- 400 a year, for the front and rear of a cabinet's plinth outdoors.
- It hides the fork openings and comes off with hand tools when a truck has to lift the cabinet.
- Datum: mid width and the concrete pad.
- It lies on a plinth beam with a flat face. The openings there are 180 x 110 mm, centred 210 and 532 mm either side of the middle, 105 mm up.
- M6 threads in that face: 420 and 645 mm either side, 58 mm up.
- Room: 1,540 mm between the plinth's ends, and 205 mm from the pad to the body. The ends stand 1.5 mm ahead of the beam's face, and the cover should not stand out past them.
- The beam's lower edge is rounded to 6 mm, which leaves a groove on the pad behind the cover. Water must not stand in it.
- No load but its own weight and handling.

With only 1.5 mm of depth to use, the cover is a flat sheet of that thickness and lies flush with the plinth's ends. Galvanised steel is chosen because it stands on wet concrete. It is laser cut and powder coated, with no folds.

It measures 1,537 x 203 mm, so it has 1.5 mm free at each end and 2 mm under the body. One person can handle it: 15.37 x 2.03 dm x 0.015 dm x 7.85 kg/dm³ = 3.7 kg.

Four 7 mm holes take the M6 screws, two beside each outer fork opening. Round the openings, the beam's face backs the sheet.

Along the foot are five notches, 70 mm wide and 6 mm high, 165 mm apart. They are as high as the beam's rounded edge, so they open the groove behind the cover and water runs out over the pad. The pattern is symmetrical, and the same cover fits front and rear.

The part in OpenSCAD (millimetres):

```openscad
// Plinth cover.

$fn = 96;

SKIN = 1.5;
WIDTH = 1680;
PLINTH_H = 205;
PLINTH_FOOT = 70;
PLINTH_SPAN = WIDTH - 2 * PLINTH_FOOT;
PLINTH_SCREW_X = [-645, -420, 420, 645];
PLINTH_SCREW_Z = 58;
PLINTH_DRAIN = [70, 6];
PLINTH_DRAIN_PITCH = 165;

module cover() {
    rotate([90, 0, 0])
        linear_extrude(SKIN)
            difference() {
                translate([-(PLINTH_SPAN - 3) / 2, 0])
                    square([PLINTH_SPAN - 3, PLINTH_H - 2]);
                for (i = [-2:2])
                    translate([i * PLINTH_DRAIN_PITCH, 0])
                        square([PLINTH_DRAIN[0], 2 * PLINTH_DRAIN[1]], center = true);
                for (x = PLINTH_SCREW_X)
                    translate([x, PLINTH_SCREW_Z])
                        circle(3.5);
            }
}

cover();
```
